A desk toy of up to 250 g rolls on four of these, 8,000 a year in all. Each is pushed onto the knurled end, chamfered 0.3 mm, of a 2 mm steel axle whose centre runs 9.5 mm above the desk. It must stop at the same depth every time and stay put when up to 7 N mm turns the axle. Any tool for it must open straight, without moving sides.

The axle height fixes the diameter at 19 mm. At 8,000 a year a small mould pays, and PP is tough enough to be pressed over a knurl without cracking.

A solid wheel 5 mm wide would sink as it cools. I hollow it 3.4 mm deep from the inner side, which leaves a rim and web of about 1.6 mm. The hub wall is also 1.6 mm at its mouth.

The bore is 1.96 mm, 0.04 mm under the plain axle, and grips over 3.0 mm of its 3.6 mm depth; the rest is the lead-in and a cone that meets the axle's chamfer. That cone stops the axle, with a lip 0.8 mm thick behind it; the 1.4 mm hole through the lip is as wide as the axle's flat end and leaves it visible. Hollow and bore open to the same side, so one core forms both, and 1° of draft lets the wheel off. A 0.3 mm chamfer leads the axle in.

CAD program (CadQuery, mm):

```python
"""Wheel. Its hollow inner side, where the axle enters, is at z = 0."""

import math
import cadquery as cq

DRAFT = 1
CHAMFER = 0.3  # lead-in of the bore, and depth of the cone at its bottom
AXLE_GRIP = 1.96
WHEEL_D, WHEEL_W, WHEEL_WALL, WHEEL_BORE_L = 19, 5, 1.6, 3.6
WHEEL_LIP, WHEEL_EYE_D = 0.8, 1.4  # this lip backs the cone that stops the axle, whose end shows through it


rim, web, slope = WHEEL_D / 2, WHEEL_W - WHEEL_WALL, math.tan(math.radians(DRAFT))
bore, hub, eye, lip = AXLE_GRIP / 2, 2.6, 1.8, WHEEL_BORE_L + WHEEL_LIP


def is_rounded(edge):
    """Whether an edge is a corner of the web or the outer edge of the rim."""
    if edge.geomType() != "CIRCLE":
        return False
    z = edge.Center().z
    return abs(z - web) < 0.01 or (abs(z - WHEEL_W) < 0.01 and edge.radius() > hub)


wheel = (
    cq.Workplane("XZ")
    .polyline([
        (bore + CHAMFER, 0), (hub, 0), (hub + web * slope, web),
        (rim - WHEEL_WALL - web * slope, web), (rim - WHEEL_WALL, 0), (rim, 0),
        (rim - WHEEL_W * slope, WHEEL_W), (eye, WHEEL_W), (eye - 0.1, lip),
        (WHEEL_EYE_D / 2, lip), (WHEEL_EYE_D / 2, WHEEL_BORE_L),
        (bore, WHEEL_BORE_L - CHAMFER), (bore, CHAMFER),
    ])
    .close()
    .revolve(360, (0, 0), (0, 1))
    .edges().filter(is_rounded).fillet(0.5)
)

result = wheel
```
